The lamp and camera head of a drone splits on its middle plane; we need the left half. Datum: tilt axis at the middle plane, x aft, y right, z up.

The right half's outline is fixed: 40 mm high, a nose of 24 mm radius centred at x = -28, and a round tail reaching x = 27. Two M2.5 x 25 screws join the halves: one enters from the left at x = -22, z = 5, the other from the right at x = 16, z = 0.

A tilt motor, 28 mm across, reaches in from the left to y = -14. Its end face turns the head by three M2.5 threads on an 18 mm circle, and its barrel turns with it; only its 5 mm base, outside the head, stays still. Cables use its hollow shaft.

Inside sit a camera, 8 x 14 x 12 mm at (-41, 0, 7), with an 8 mm barrel facing forward, and a lamp board, 34 x 16 x 1 mm, upright at x = -36, z = -8.5. A window band, 10 mm high and centred at z = -7, wraps the nose back to x = -17. Showers; 60 a year.

This half is mostly pockets, and a light head is quick to aim. I print it in PA12 powder with the split face up, walls 1.6 mm.

The motor gets a 29.5 mm pocket, which leaves 0.75 mm all round its barrel; the two turn together, so nothing rubs there. Only its end face touches, on a 2.5 mm wall with three screw holes and a 6 mm cable hole.

A shelf carries the camera, and a slotted rail holds the lamp board upright, so both are placed before the halves close. The window for the band is 10.6 mm high, which leaves 0.3 mm above and below for silicone.

One screw boss takes a head in a sunken seat, the other a threaded insert. Along the top a 1 mm tongue reaches 2 mm under the other half, so rain that enters the seam meets a lap. Whatever still gets in leaves by two 2.5 mm drains on the split line below.

The model, in CadQuery:

```python
"""Head left."""

import math
import cadquery as cq

M25_CLEAR = 2.9
M25_INSERT = 3.5
SMALL_INSERT_L = 4
SMALL_BOARD_T = 1
GM_D = 28
GM_H = 15
GM_BORE = 5
GM_PCD = 18
CHEEK_Y = -29
HEAD_W, HEAD_H, HEAD_NOSE, HEAD_TAIL, HEAD_CROWN_R, HEAD_CHIN_R, HEAD_WALL = 48, 40, -28, 7, 13, 7, 1.6
LAMP_Z = -12
LAMP_T = 10
LAMP_END = -17
LAMP_PLAY = 0.6
LAMP_BOARD = (34, 16)
LAMP_BOARD_X = -36
LAMP_BOARD_Z = -8.5
LED_Z = LAMP_Z + LAMP_T / 2
CAMERA, CAMERA_X, CAMERA_Z, CAMERA_LENS_D = (8, 14, 12), -41, 7, 8
HEAD_SCREWS, HEAD_SCREW_Y, HEAD_BOSS_D = {-1: (-22, 5), 1: (16, 0)}, 21, 7  # by the side that they go in from
HEAD_MOTOR_WALL, LAP, LAP_PLAY, DRAIN_D, DRAINS = 2.5, (1, 2), 0.3, 2.5, (-42, -10)


def turned(point, degrees):
    """A point of the plan, turned about the origin."""
    c, s = math.cos(math.radians(degrees)), math.sin(math.radians(degrees))
    return point[0] * c - point[1] * s, point[0] * s + point[1] * c


GM_SCREWS = [turned((GM_PCD / 2, 0), 60 + 120 * k) for k in range(3)]


def cross_pins(points, d, start, end):
    """Cylinders along y, at points (x, z)."""
    return cq.Workplane("XZ", origin=(0, start, 0)).pushPoints(points).circle(d / 2).extrude(start - end)


def head_body(wall=0):
    """Round nose, and a barrel behind the tilt axis."""
    half = HEAD_H / 2 - wall
    nose_r = HEAD_W / 2 - wall
    tail = (
        cq.Workplane("XY")
        .box(2 * HEAD_H, 2 * HEAD_W, 2 * HEAD_H, centered=(False, True, True))
        .translate((HEAD_TAIL, 0, 0))
        .cut(cross_pins([(HEAD_TAIL, 0)], 2 * (half + 0.01), -2 * HEAD_W, 2 * HEAD_W))
    )
    return (
        cq.Workplane("XY", origin=(0, 0, -half))
        .moveTo(HEAD_H, -nose_r)
        .lineTo(HEAD_H, nose_r)
        .lineTo(HEAD_NOSE, nose_r)
        .threePointArc((HEAD_NOSE - nose_r, 0), (HEAD_NOSE, -nose_r))
        .close()
        .extrude(2 * half)
        .faces(">Z").edges("not >X").fillet(HEAD_CROWN_R - wall)
        .faces("<Z").edges("not >X").fillet(HEAD_CHIN_R - wall)
        .cut(tail)
    )


def head_room():
    shelf = (  # the camera's shelf
        cq.Workplane("XY")
        .box(HEAD_W, 2 * HEAD_W, 2 * HEAD_WALL)
        .translate((CAMERA_X + CAMERA[0] - HEAD_W / 2, 0, CAMERA_Z - CAMERA[2] / 2 - HEAD_WALL))
    )
    rail = (  # the lamp board's rail
        cq.Workplane("XY")
        .box(SMALL_BOARD_T + 2 * HEAD_WALL, 2 * HEAD_W, HEAD_H)
        .translate((LAMP_BOARD_X + SMALL_BOARD_T / 2, 0, LAMP_BOARD_Z - LAMP_BOARD[1] / 2 + 1 - HEAD_H / 2))
    )
    return (
        head_body(HEAD_WALL)
        .cut(cross_pins([(0, 0)], GM_D + 1.5 + 2 * HEAD_WALL, -HEAD_W, CHEEK_Y + GM_H + HEAD_MOTOR_WALL))
        .cut(cross_pins(list(HEAD_SCREWS.values()), HEAD_BOSS_D + 0.6, -HEAD_W, HEAD_W))
        .cut(shelf)
        .cut(rail)
    )


def head_lap():
    """Tongue under the seam along the head's top."""
    thick, wide = LAP
    strip = (
        cq.Workplane("XY")
        .box(4 * HEAD_W, wide, HEAD_H, centered=(True, True, False))
        .translate((HEAD_TAIL + 5 - 2 * HEAD_W, 0, CAMERA_Z + CAMERA[2] / 2 + 2))
    )
    outer = head_body(HEAD_WALL / 2).intersect(strip.translate((0, -wide / 2, 0)))
    inner = head_body(HEAD_WALL + LAP_PLAY).intersect(strip.translate((0, wide / 2, 0)))
    return outer.union(inner).cut(head_body(HEAD_WALL + LAP_PLAY + thick))


lamp = (
    cq.Workplane("XY")
    .box(HEAD_W, 2 * HEAD_W, LAMP_T + LAMP_PLAY)
    .translate((LAMP_END - HEAD_W / 2, 0, LED_Z))
)
lamp_board = (
    cq.Workplane("XY")
    .box(SMALL_BOARD_T + LAP_PLAY, *(size + LAP_PLAY for size in LAMP_BOARD), centered=(False, True, True))
    .translate((LAMP_BOARD_X - LAP_PLAY, 0, LAMP_BOARD_Z))
)
lens = (
    cq.Workplane("YZ", origin=(CAMERA_X - CAMERA[0] - 5, 0, CAMERA_Z))
    .circle(CAMERA_LENS_D / 2 + LAP_PLAY)
    .extrude(10)
)
drains = (
    cq.Workplane("XY", origin=(0, 0, LAMP_Z))
    .pushPoints([(x, 0) for x in DRAINS])
    .circle(DRAIN_D / 2)
    .extrude(-HEAD_H)
)
left_half = cq.Workplane("XY").box(4 * HEAD_W, HEAD_W, 2 * HEAD_H).translate((0, -HEAD_W / 2, 0))

result = (
    head_body()
    .cut(head_room())
    .cut(cross_pins([(0, 0)], GM_D + 1.5, -HEAD_W, CHEEK_Y + GM_H))
    .cut(cross_pins([(0, 0)], GM_BORE + 1, -HEAD_W, 0))
    .cut(cross_pins(GM_SCREWS, M25_CLEAR, -HEAD_W, 0))
    .cut(cross_pins([HEAD_SCREWS[-1]], M25_CLEAR, -HEAD_W, 0))
    .cut(cross_pins([HEAD_SCREWS[-1]], 5.2, -HEAD_W, -HEAD_SCREW_Y))
    .cut(cross_pins([HEAD_SCREWS[1]], M25_INSERT, -(SMALL_INSERT_L + 2), 0))
    .cut(lamp)
    .cut(lamp_board)
    .cut(lens)
    .cut(drains)
    .intersect(left_half)
    .union(head_lap())
)
```
